Design the ring by which a 78 kg satellite stands on its launcher adapter. Heights are from the separation plane, up.
- Below: an adapter with a 180 mm bore, which must centre the craft, and a flat face out to 200 mm diameter.
- Clamp jaws grip a flange 200 mm across, 3 mm thick at its rim, its back sloping at 20° to a 186 mm neck. They reach up to 8 mm.
- Above: a flat deck at 52.5 mm, with M6 threads over it on a 261 mm circle: at 6° either side of 0, 90, 180 and 270°, and at 45, 135, 225 and 315°.
- A 124 mm pusher passes up the middle.
- Other parts stand outside 139.5 mm radius just under the deck.
- Load: 30 g pressing down, 23 kN.
- Two a year; handled during mating.

The clamp wants a 186 mm neck and the deck's screws a 261 mm circle, so the ring steps outward between them. The step starts at 10 mm, 2 mm over the jaws, and is 5 mm thick.

The step and the foot of the wall over it are the weak places. 23 kN round the neck is 41 N/mm; over the 30.5 mm to the upper wall, held at both edges, that bends it to about 6 × 41 × 30.5 / 2 / 5² = 150 MPa. 7075-T6 yields at about 500 MPa, which leaves the step room for the shock's dynamic gain, of up to about 1.8.

The upper wall holds the step's outer edge, and so takes the same moment: 41 × 30.5 / 2 = 625 N mm on each mm of the neck, or 467 on each mm of the wall's longer round. A wall of 3 mm, like the spigot's, would bend to about 320 MPa, with 10 MPa more from the plain pressing, and yield at a gain of 1.5. So the upper wall is 5 mm thick, the extra 2 mm lying inward, away from the screw heads. That is 6 × 467 / 5² = 112 MPa, and 6 MPa of plain pressing: 118 MPa, or 212 MPa at a gain of 1.8. It costs 140 g.

A spigot 3 mm deep enters the adapter with 0.08 mm of radial play and a 0.6 mm lead. The top flange is 7.5 mm thick and 276 mm across, with twelve 6.6 mm holes whose screw heads clear the wall. Its rim is chamfered for hands. All of it is one profile, turned from hollow bar and drilled in a jig.

The model, in FreeCAD:

```python
"""Launcher ring. The separation plane is z = 0."""

import math
import FreeCAD as App
import Part
from FreeCAD import Vector


def tan(degrees):
    return math.tan(math.radians(degrees))


def circle_of(radius, count, first=0):
    """Points evenly spaced on a circle."""
    angles = [math.radians(first + 360 * k / count) for k in range(count)]
    return [(radius * math.cos(a), radius * math.sin(a)) for a in angles]


CLEAR = {3: 3.4, 4: 4.5, 5: 5.5, 6: 6.6, 8: 9, 10: 11}
EDGE_BREAK = 0.5  # on handled rims
Z_SEPARATION = 156
FLANGE_R, FLANGE_RIM, NECK_R, PILOT_R, WEDGE = 100, 3, 93, 90, 20  # the clamp joint of the launcher
SHEET = 1.5
Z_DECK = 210
Z_UNDER = Z_DECK - SHEET
LAUNCHER_R, LAUNCHER_WALL, UPPER_WALL, LAUNCHER_FLANGE = 123, 3, 5, (138, 7.5)  # the upper wall is thicker, as it takes the step's bending
LAUNCHER_BOLT_R, LAUNCHER_BOLT_TURN = 130.5, 6
CLEAT_BOLTS = circle_of(LAUNCHER_BOLT_R, 4, LAUNCHER_BOLT_TURN) + circle_of(LAUNCHER_BOLT_R, 4, -LAUNCHER_BOLT_TURN)
DECK_BOLTS = circle_of(LAUNCHER_BOLT_R, 4, 45)


def half_section(points):
    """A face of (radius, height) points, to revolve about Z."""
    corners = [Vector(r, 0, z) for r, z in points]
    return Part.Face(Part.makePolygon(corners + corners[:1]))


def bore(shape, spots, d, z0, z1):
    return shape.cut([Part.makeCylinder(d / 2, z1 - z0, Vector(x, y, z0)) for x, y in spots])


def wedge(r):
    """How thick each flange of the clamp joint is at that radius."""
    return FLANGE_RIM + (FLANGE_R - r) * tan(WEDGE)


top, pilot, inside = Z_UNDER - Z_SEPARATION, PILOT_R - 0.08, LAUNCHER_R - UPPER_WALL
rim, under = LAUNCHER_FLANGE[0], top - LAUNCHER_FLANGE[1]
part = half_section([
    (PILOT_R - LAUNCHER_WALL, -3), (pilot - 0.6, -3), (pilot, -2.4), (pilot, 0), (FLANGE_R, 0), (FLANGE_R, FLANGE_RIM), (NECK_R, wedge(NECK_R)),
    (NECK_R, 10), (112, 10), (LAUNCHER_R, 18), (LAUNCHER_R, under),
    (rim - EDGE_BREAK, under), (rim, under + EDGE_BREAK), (rim, top - EDGE_BREAK), (rim - EDGE_BREAK, top),
    (inside, top), (inside, 21.5), (111, 15), (PILOT_R - LAUNCHER_WALL, 15),
]).revolve(Vector(0, 0, 0), Vector(0, 0, 1), 360)
part = bore(part, CLEAT_BOLTS + DECK_BOLTS, CLEAR[6], under, top)

result = part
Part.show(result)
```
